When our wafer chuck is tested on the bench, nothing in front stops its air cylinder. This part, on the tail of the hollow rod, does. It carries a urethane bumper forward against the cylinder's rear end. In the machine it never touches.

Measure from the bumper's rear face. The bumper is 63.5 mm outside, 50 mm inside and 10 mm thick. The rod reaches 28 mm further back, with an M48 × 1.5 thread on its last 26 mm. Its 40 mm bore carries tubes and cables out to the rear and must stay open.

The worst push is the cylinder's full thrust at 10 bar, 10.5 kN. The part must not creep along the thread during 100,000 strokes a year, yet must come off for service without harm to the rod. It can only be reached from behind and from the side. Quantity: 60 a year.

A threaded ring does the job. It is 63.5 mm in diameter, like the bumper, so the urethane is backed over almost its full width. At 10.5 kN the bumper presses on it with about 9.5 MPa.

It is 28 mm long and ends flush with the rod's tail, so it uses all 26 mm of thread. Taking half the thread's cylinder as metal, 10,500 / (π × 48 × 26 / 2) gives 5.4 MPa in shear. Aluminium 6061-T6 is ample for that, and the collar is turned from it, then drilled.

A radial M5 hole at mid-length takes a set screw, which locks the collar where it is set. The 7.75 mm wall swallows a 6 mm screw whole. A brass-tipped one spares the rod's thread, so the collar still unscrews.

Four holes in the rear face, 3.5 mm in diameter and 6 mm deep on a 57 mm circle, take a pin spanner from behind.

CAD program (build123d, mm):

```python
"""Collar. With the bumper, it cushions the end of the stroke when the unit is off the machine.

z = 0 is the collar's rear face, flush with the rod's tail; Z points forward, and the bumper's rear face lies at z = 28.
"""

from math import cos, radians, sin
from build123d import *

EDGE = 0.5
TAIL_THREAD = 48
COLLAR_D = 63.5
COLLAR_L = 28
SPANNER_D, SPANNER_DEPTH, SPANNER_CIRCLE = 3.5, 6, 57


def polar(r, angle):
    return r * cos(radians(angle)), r * sin(radians(angle))


def circle_of(d, count, start=0):
    return [polar(d / 2, start + 360 * k / count) for k in range(count)]


def section(*steps):
    """Half section of a round piece, from its corners (diameter, z)."""
    return Face(Wire.make_polygon([(d / 2, 0, z) for d, z in steps]))


def band(inner, outer, z, height):
    return section((inner, z), (outer, z), (outer, z + height), (inner, z + height))


def rims(piece, *corners):
    """The round edges at these (diameter, z)."""
    return [e for e in piece.edges().filter_by(GeomType.CIRCLE) if any((e.arc_center - Vector(0, 0, z)).length + abs(2 * e.radius - d) < 0.001 for d, z in corners)]


def holes(places, d, z, depth):
    """Holes from z, upward for a positive depth."""
    with Locations(*[(x, y, z + depth / 2) for x, y in places]):
        Cylinder(d / 2, abs(depth), mode=Mode.SUBTRACT)


with BuildPart() as collar:
    revolve(band(TAIL_THREAD, COLLAR_D, 0, COLLAR_L))
    chamfer(rims(collar, (COLLAR_D, 0), (COLLAR_D, COLLAR_L), (TAIL_THREAD, 0)), EDGE)
    holes(circle_of(SPANNER_CIRCLE, 4, 45), SPANNER_D, 0, SPANNER_DEPTH)
    with Locations(Plane((0, -COLLAR_D / 2, COLLAR_L / 2), z_dir=(0, -1, 0))):  # M5 set screw
        Hole(2.5, COLLAR_D / 2)

result = collar.part
```
